- Job: a ring frame across a drone's equipment bay. It supports the joint between two thin top covers, one of which is lifted off at every battery change.
- Datum: middle of the bay's floor, inside.
- The bay is a sheet channel. Its walls are 104.2 mm to each side and 89 mm high, with a 3 mm inside bend radius at the floor.
- A bar lies along each wall, 3 mm thick, from 78 to 88 mm up.
- The covers' inside is 105.6 mm to each side at 75 mm up, leans in by 1.5°, rounds over broad shoulders and peaks at 191 mm. At the joint this crown climbs towards the bay's middle, by 0.09 mm per mm of length.
- A small block, bonded on later, hooks under the middle of the crown and takes the cover's hold-down screw.
- Leads run through lengthwise, up to 88 mm from the middle and between 33 and 112 mm up.
- Dry, but warm in the sun. 24 a year.

The ring has to stay light, keep the covers' shape and leave the middle free for leads. I cut it by laser from 6 mm birch plywood. That thickness gives an edge wide enough to bond to floor and walls, and one flat piece needs no tooling.

The outline stays 0.3 mm inside the covers at the face where the crown is lower, and up to 0.9 mm at the other, so they rest over it without being forced. Below the wall tops it is 208.2 mm wide, which leaves 0.1 mm a side for glue. Round notches of 4 mm radius clear the floor bends, and a 3 mm deep notch on each side clears the bars. The band is about 14 mm wide over the crown and 13 mm along the floor, which gives the screw block something firm to hook under. The opening is still about 181 mm wide at the level of the highest leads, so they pass inside it.

The model, in build123d:

```python
"""Front hoop. It lies flat in XY, with Y as up and its thickness along +Z; the bay's floor is at y = 400.8."""

import math
from build123d import *

HALF = 105
TOP = 556
BAY_FRONT, BAY_REAR = -878, 1000
BAY_MID, BAY = (BAY_FRONT + BAY_REAR) / 2, BAY_REAR - BAY_FRONT
SHEET = 0.8
BOND = 0.1
DECK = 400
DECK_TOP = 490
FLOOR = DECK + SHEET
FLANGE = 16
SHOULDER = (80, 56)  # width and height of the upper corners
HUMP, COVER_RIM, COVER_HALF, COVER_WALL, COVER_DRAFT = 66, 476, 106.6, 1, 1.5
COVER_SCREW_Z = 484
BATTERY_JOINT = -560
LONGERON = (3, 10, BAY - 2 * FLANGE - 4)
HOOP, HOOP_BAND = 6, 13
X = Vector(1, 0, 0)
Y = Vector(0, 1, 0)
CUT = Mode.SUBTRACT
SIDES = (1, -1)


def tan(a):
    return math.tan(math.radians(a))


def corner(y, start, tip, end, fullness):
    start, tip, end = (Vector(x, y, z) for x, z in (start, tip, end))
    return Edge.make_bezier(start, start + (tip - start) * fullness, end + (tip - end) * fullness, end)


def crown(y):
    return TOP + HUMP * (1 - (2 * (y - BAY_MID) / BAY) ** 2)


def arch(y, wall, rim=COVER_RIM):
    """The top cover across the fuselage at y, from the left rim to the right one."""
    high = crown(y) - wall
    side = lambda z: COVER_HALF - wall - (z - COVER_RIM) * tan(COVER_DRAFT)
    knee, flat = high + wall - SHOULDER[1], HALF - SHOULDER[0]
    left = corner(y, (side(knee), knee), (side(high), high), (flat, high), 0.6)
    right = corner(y, (-flat, high), (-side(high), high), (-side(knee), knee), 0.6)
    return [Edge.make_line((side(rim), y, rim), left @ 0), left, Edge.make_line(left @ 1, right @ 0), right, Edge.make_line(right @ 1, (-side(rim), y, rim))]


def arch_wire(y, wall, rim):
    edges = arch(y, wall, rim)
    return Wire([*edges, Edge.make_line(edges[-1] @ 1, edges[0] @ 0)])


def hoop_seat(y):
    return Location(Plane((0, y + HOOP / 2, 0), x_dir=X, z_dir=-Y))


FRONT_HOOP = 2 * BAY_MID - BATTERY_JOINT  # the joint's station, mirrored about the bay's middle; the crown is equally high there
y = FRONT_HOOP

flat, inner = hoop_seat(y).inverse(), HALF - SHEET - BOND
with BuildPart() as ring:
    with BuildSketch():
        add(flat * Face(arch_wire(y + HOOP / 2, COVER_WALL + 0.3, DECK_TOP + 0.5)))
        with Locations((0, (FLOOR + BOND + DECK_TOP + 1) / 2)):
            Rectangle(2 * inner, DECK_TOP + 1 - FLOOR - BOND)
        with Locations([(s * inner, FLOOR) for s in SIDES]):
            Circle(4, mode=CUT)
        with Locations([(s * inner, COVER_SCREW_Z + 8) for s in SIDES]):
            Rectangle(2 * LONGERON[0], LONGERON[1] + 17, mode=CUT)
        add(flat * Face(arch_wire(y + HOOP / 2, HOOP_BAND + 2, FLOOR + HOOP_BAND)), mode=CUT)
    extrude(amount=HOOP)

result = ring.part
```
